The tape drive's control box needs a front plate that frames its switches, carries their lettering and gives the door's foam seal a flat land.

All positions are from the centre of the box's front, which is flat over 90 × 130 mm. The switches snap into the box itself, and their bezels lie on that front, 2 mm high:
- four rockers, 18 × 34, at (±28, 13) and (±28, −37);
- one selector, 13 × 18, at (0, −36).

Two finger guards, 8 wide and 48 long, stand on the plate at (±13.5, 13). Their 2.9 mm screws come from inside the box, 12 above and below each guard's middle.

When the door shuts, a foam frame with an 80 × 120 opening presses on the plate's border. Fingers touch the plate all day. 400 a year.

The plate carries no switches, so it only has to lie flat and wear well. I choose 1.5 mm 5052 aluminium sheet, laser cut and powder coated. Where fingers rub the paint off the edges of the openings, it will not rust.

At 1.5 thick it stays 0.5 below the bezels, so it cannot lift a switch out of its seat. Each opening is half a millimetre larger than its bezel, 18.5 × 34.5 and 13.5 × 18.5, which hides small errors between box and plate.

The outline is 88 × 128 with 3 mm corners. That stays on the box's flat and gives the foam a 4 mm land all round.

Four 3.2 mm holes let the guards' screws pass. Tightening the guards clamps the plate to the box, so it needs no fixings of its own.

Without lettering, nothing would tell one switch from another. So I have the names screen printed on the paint in hard-wearing two-part ink, 3 mm high, before the plate is fitted. They go above or below the switches, as beside the rockers only 2.75 mm is free between the openings and the foam. Below the lower rockers, the tightest place for a name, it is 5.75 mm.

CAD program (CadQuery, mm):

```python
"""Control face. The switches' names are screen printed on its paint."""

import cadquery as cq

BOX_SIZE = (96, 136, 60)
ROCKERS = [(x, y) for y in (13, -37) for x in (-28, 28)]
GUARD_X = 13.5
SELECTOR = (0, -36)
ROCKER_HOLE = (15, 30)
SELECTOR_HOLE = (10, 14)
GUARD_PITCH = 24

GUARD_SCREWS = [(s * GUARD_X, ROCKERS[0][1] + y) for s in (-1, 1) for y in (-GUARD_PITCH / 2, GUARD_PITCH / 2)]

face = (
    cq.Workplane("XY")
    .rect(BOX_SIZE[0] - 8, BOX_SIZE[1] - 8)
    .extrude(1.5)
    .edges("|Z")
    .fillet(3)
    .faces(">Z")
    .workplane(origin=(0, 0, 0))
    .pushPoints(ROCKERS)
    .rect(ROCKER_HOLE[0] + 3.5, ROCKER_HOLE[1] + 4.5)
    .cutThruAll()
    .pushPoints([SELECTOR])
    .rect(SELECTOR_HOLE[0] + 3.5, SELECTOR_HOLE[1] + 4.5)
    .cutThruAll()
    .pushPoints(GUARD_SCREWS)
    .hole(3.2)
)

result = face
```
